A therapy glove's thumb stands out of its palm, and a short cloth cone bridges the gap. The cone is made in two halves, because a hard clip is sewn on the wrist-side half while it is open. Please design the other half, on the fingers' side.

Datum: X points out of the palm from the plane where the glove's back and palm meet, Y toward the little finger, Z toward the wrist. The halves meet at Z = 0; yours lies at Z < 0.
- Palm opening at X = 20: an oval of about 49 × 33 mm, centred on X, its long axis turned some 47° from Z toward Y.
- Thumb sleeve at X = 48: an oval of 29 × 24 mm, centred at Y = −11, turned 35°.
- The thumb's root at X = 29 measures about 36 × 26 mm.

Tapes sewn into the sleeve's seam pull with up to 14 N in all. It is worn against the skin; 20,000 a year.

This half has to follow a fleshy, leaning thumb root, and a flat blank would pucker there. Stretch cloth is therefore laid over a pad, heat-set to the double curve and trimmed.

The piece is 28 mm long, from X = 20 to X = 48. It does not taper evenly. It draws in quickly to about 39 × 29 mm at X = 29 and then more gently to the sleeve's oval, so it lies on the thumb rather than standing off it.

The cloth is about 1.5 mm thick, and the seams all round spread the tapes' 14 N over their length. Both ends are trimmed in parallel planes, square to X, to match the edges that they are sewn to. The long edges lie in the plane Z = 0, which passes within 0.5 mm of both ovals' centres. Each half is thus an open shell that lifts off its pad, and its seams are easy to match with the other half, whose edges have the same curves. They are flat but not straight: the one toward the little finger is hollow by about 2 mm.

The part in FreeCAD (millimetres):

```python
"""Inner thumb gusset."""

import math

import FreeCAD as App
import Part
from FreeCAD import Vector

CLOTH = 1.5
THUMB_OPENING, THUMB_MOUTH = 20, 48  # the depths between which the thumb's gusset is sewn in
THUMB_BALL = [(2, 54, 16.5, 35.5, 22.5, 29), (12, 57, 22, 30, 19, 32), (29, 62.5, 30, 19.5, 14.5, 20), (THUMB_MOUTH, 64, 36, 14.5, 12, 15)]  # depth, x, y, half axes, turn
GUSSET = App.Placement(Vector(60, 26, 0), App.Rotation(Vector(0, 0, 1), 160) * App.Rotation(Vector(0, 1, 0), 90))  # on the hand: X leads out of the palm, and the gusset's two seams lie at z = 0


def thumb_ball(rows, wall=0.0):
    """The thumb's root, which rises out of the palm, less a wall."""
    wires = []
    for depth, x, y, a, b, turn in rows:
        ellipse = Part.Ellipse(Vector(0, 0, 0), a - 1.15 * wall, b - wall)
        wire = Part.Wire([Part.ArcOfEllipse(ellipse, math.radians(half), math.radians(half + 180)).toShape() for half in (0, 180)])
        wire.Placement = App.Placement(Vector(x + 0.15 * wall, y, -depth), App.Rotation(Vector(0, 0, 1), turn))
        wires.append(wire)
    return Part.makeLoft(wires, True, False, False, 8)


side = -1

half = thumb_ball(THUMB_BALL).cut(thumb_ball(THUMB_BALL, CLOTH))
half = half.transformed(GUSSET.inverse().toMatrix())
half = half.common(Part.makeBox(100, 200, 100, Vector(THUMB_OPENING, -100, 0 if side > 0 else -100)))

result = half
Part.show(result)
```
